A small picking robot has a tower whose two upright sides guide a lift; we need four of these sides a year. Measure heights from the deck and fore-and-aft positions from the side's vertical centreline. Blocks at foot and top offer M3 threads 12 mm either side of that line, at heights of 5.6 and 143.4 mm. A 9 mm wide guide rail, 125 mm long, stands on the inner face 5 mm forward of the line, with usable screw holes at 24.5, 64.5, 84.5 and 124.5 mm; its screws reach 3 mm beyond the rail. On the right side only, a resting post for a swinging arm is screwed on from inside, 14 mm behind the line at 69.9 mm. The arm can press on it with 44 N, 6 mm out from the face, and the lift can run against the blocks with 70 N.

The rail sets the requirement: a flat face and threads for four short screws. I cut the side from 3.04 mm 5052-H32 aluminium plate. That is about six turns of M3, and a screw that reaches 3 mm past the rail fills the thread without standing out.

The plate is 68 mm wide and 149 mm high, so it covers the rail and both rows of block screws. Four clearance holes take the block screws. The 70 N of the lift is small for them: on one pair, 35 N a screw over 3 × 3.04 mm is 4 MPa.

The resting post gets a plain hole, since its screw comes from inside. The arm's 44 N at 6 mm is only 0.26 N m at the plate. I cut that hole in every plate. With all holes going straight through, one piece then serves left and right, and the left one leaves it empty. The top corners are rounded to 5 mm.

CAD program (build123d, mm):

```python
"""Side plate. x across the plate, y up from the deck; the same piece serves both sides."""

import math
from build123d import *

PLATE = 3.04
M3 = 3
M3_CLEAR = 3.4
RAIL_PITCH = 20
DECK_Z = 63
SIDE_Y = -80
SIDE_D = 68
SIDE_H = 149
CORNER_H = 11.112
CORNER_SIDE = 24
LIFT_Y = -85
LIFT_RAIL_HOLES = 6
LIFT_RAIL_Z = 137.5
POST_D = 6.35
ARM_Y = 10
ARM_Z = 246
ARM_DROOP = 48
ARM_W = 32
ARM_REST_Y = -66  # the post on which the right arm lies at 0
CUT = Mode.SUBTRACT
SIDES = (-1, 1)


def grid(width, depth, x=0, y=0, z=0):
    return [(x + i * width / 2, y + j * depth / 2, z) for i in SIDES for j in SIDES]


def round_holes(diameter, spots):
    with Locations(*[spot[:2] for spot in spots]):
        Circle(diameter / 2, mode=CUT)


def under_arm(y, gap=0):
    """The height at y of a line that runs gap under the lowered arms' edge."""
    droop = math.radians(ARM_DROOP)
    return ARM_Z - (ARM_Y - y) * math.tan(droop) - (ARM_W / 2 + gap) / math.cos(droop)


def rail_holes(count):
    return [(k - (count - 1) / 2) * RAIL_PITCH for k in range(count)]


ARM_REST = (ARM_REST_Y, under_arm(ARM_REST_Y, POST_D / 2))


def lift_rail_screws():
    holes = rail_holes(LIFT_RAIL_HOLES)
    return [holes[k] for k in (0, 2, 3, 5)]


with BuildPart() as plate:
    with BuildSketch():
        Rectangle(SIDE_D, SIDE_H, align=(Align.CENTER, Align.MIN))
        fillet(vertices().group_by(Axis.Y)[-1], 5)
        round_holes(M3_CLEAR, grid(CORNER_SIDE, SIDE_H - CORNER_H, y=SIDE_H / 2) + [(ARM_REST[0] - SIDE_Y, ARM_REST[1] - DECK_Z)])
        round_holes(M3, [(LIFT_Y - SIDE_Y, LIFT_RAIL_Z - DECK_Z + z) for z in lift_rail_screws()])
    extrude(amount=PLATE / 2, both=True)

result = plate.part
```
